- Closes the opening through which a dealer changes the backup cell of a robot, from outside.
- Datum: centre of the opening, on the outer face of a flat steel panel. The opening is 33 mm wide and 53 mm high.
- Two M3 threaded inserts lie behind the panel, 32.5 mm above and below the centre.
- Two M3 cap screws of the cell holder stand on the same face, with Ø5.5 heads, at 12 mm right and 32.5 up, and 12 left and 32.5 down.
- A cable gland's edge lies 40.5 mm below the centre.
- The cut-out of a D-sub socket starts 39.5 mm above the centre.
- No load but a hand; indoor air, IP20.
- 600 a year, one per robot.

A flat cover with no load needs no forming, so it is laser cut from 2 mm DC01 and powder coated, and the outline costs no tooling.

The main field is 38 × 58 mm, which laps the opening by 2.5 mm all round. More lap in height would run into the holder's screw heads, which start 29.75 mm from the centre; the lid's edge is at 29, so 0.75 mm is left. Only two tabs, 10 mm wide, run on past that edge to the inserts. They pass the heads sideways by about 4 mm and end 37.5 mm from the centre, 3 mm short of the gland below and 2 mm short of the socket's cut-out above. Each has a 3.4 mm hole for an M3 screw. The lid's corners are rounded to 3 mm.

The model, in FreeCAD:

```python
"""Cell lid."""

import FreeCAD as App
import Part
from FreeCAD import Vector


def both_sides(*spots):
    return [(x, side * y) for x, y in spots for side in (1, -1)]


CLEAR = {2.5: 2.9, 3: 3.4, 4: 4.5, 5: 5.5, 6: 6.6, 12: 12.5}
REAR_T = 2
CELL_OPENING = (33, 53)
CELL_SCREW_PITCH = 65
CELL_LID_SCREWS, CELL_LID_LAP, CELL_LID_TAB = both_sides((0, CELL_SCREW_PITCH / 2)), 2.5, 10

# Plate with rounded corners
width, length = (side + 2 * CELL_LID_LAP for side in CELL_OPENING)
plate = Part.makeBox(width, length, REAR_T, Vector(-width / 2, -length / 2, 0))
corners = [e for e in plate.Edges if e.BoundBox.ZLength > REAR_T / 2]
plate = plate.makeFillet(3, corners)

# Screw tabs, one slot across the plate
r = CELL_LID_TAB / 2
y = CELL_SCREW_PITCH / 2
slot = Part.Wire([
    Part.LineSegment(Vector(r, -y, 0), Vector(r, y, 0)).toShape(),
    Part.Arc(Vector(r, y, 0), Vector(0, y + r, 0), Vector(-r, y, 0)).toShape(),
    Part.LineSegment(Vector(-r, y, 0), Vector(-r, -y, 0)).toShape(),
    Part.Arc(Vector(-r, -y, 0), Vector(0, -y - r, 0), Vector(r, -y, 0)).toShape(),
])
tabs = Part.Face(slot).extrude(Vector(0, 0, REAR_T))
lid = plate.fuse(tabs).removeSplitter()

# Screw holes
for sx, sy in CELL_LID_SCREWS:
    lid = lid.cut(Part.makeCylinder(CLEAR[3] / 2, REAR_T + 2, Vector(sx, sy, -1)))

result = lid
Part.show(result)
```
